A robot's cast base stands on a flat pedestal, and its cable loom must not hang out of the underside or rub on the pedestal; we need 500 covers a year for this. Measured from the base's centre, three pads with M4 threads lie at a radius of 142 mm, 120° apart, the first straight ahead, and their faces are 7 mm above the pedestal. Each pad is faced 18 mm across; outward of that its cast rib, about 12 mm wide, is left 2 mm nearer the pedestal. The opening is a cross with arms 200 mm wide, its inner corners clear a circle of 152 mm radius, and the pedestal itself shuts whatever the cover leaves open. The cover bears only its own weight and a light push from the cables, in a workshop with coolant mist, and nothing may touch the pedestal.

Only a light push has to be held, so flat sheet is enough. I laser-cut a disc from 1.9 mm DC01 and powder-coat it against the mist. No bends or tools are needed.

The disc is 294 mm across. That leaves about 5 mm to the 152 mm circle and 2.75 mm of metal outside each screw hole. A disc of 298 mm would leave 4.75 mm there, but at the pads it is too large: its edge overlaps the corners of the cast ribs by about 0.1 mm, before paint and casting tolerance. A cover held 2 mm off its pads there would put the screw heads on the pedestal. At 294 mm the disc clears the ribs by 1.9 mm. It doesn't fill the far corners of the cross. A shape that did would be larger, and the pedestal closes those corners anyway.

Three 4.5 mm holes on a 284 mm circle take M4 screws. Sheet and a 4 mm screw head make 5.9 mm, so 1.1 mm remains above the pedestal.

CAD program (CadQuery, mm):

```python
"""Base cover. X points straight ahead; Z = 0 lies against the pads, and Z points down to the pedestal."""

import cadquery as cq

SHEET = 1.9
CLEARANCE = {3: 3.4, 4: 4.5, 5: 5.5, 6: 6.6, 8: 9, 10: 11, 16: 18}
BASE_COVER_D = 294  # clears the corners of the cast ribs, at 148.9 mm radius
BASE_COVER_BOLT_CIRCLE = 284
BASE_COVER_BOLT_COUNT = 3


def base_cover():
    """Closes the base from below"""
    return (
        cq.Workplane("XY")
        .circle(BASE_COVER_D / 2)
        .polarArray(BASE_COVER_BOLT_CIRCLE / 2, 0, 360, BASE_COVER_BOLT_COUNT)
        .circle(CLEARANCE[4] / 2)
        .extrude(SHEET)
    )


result = base_cover()
```
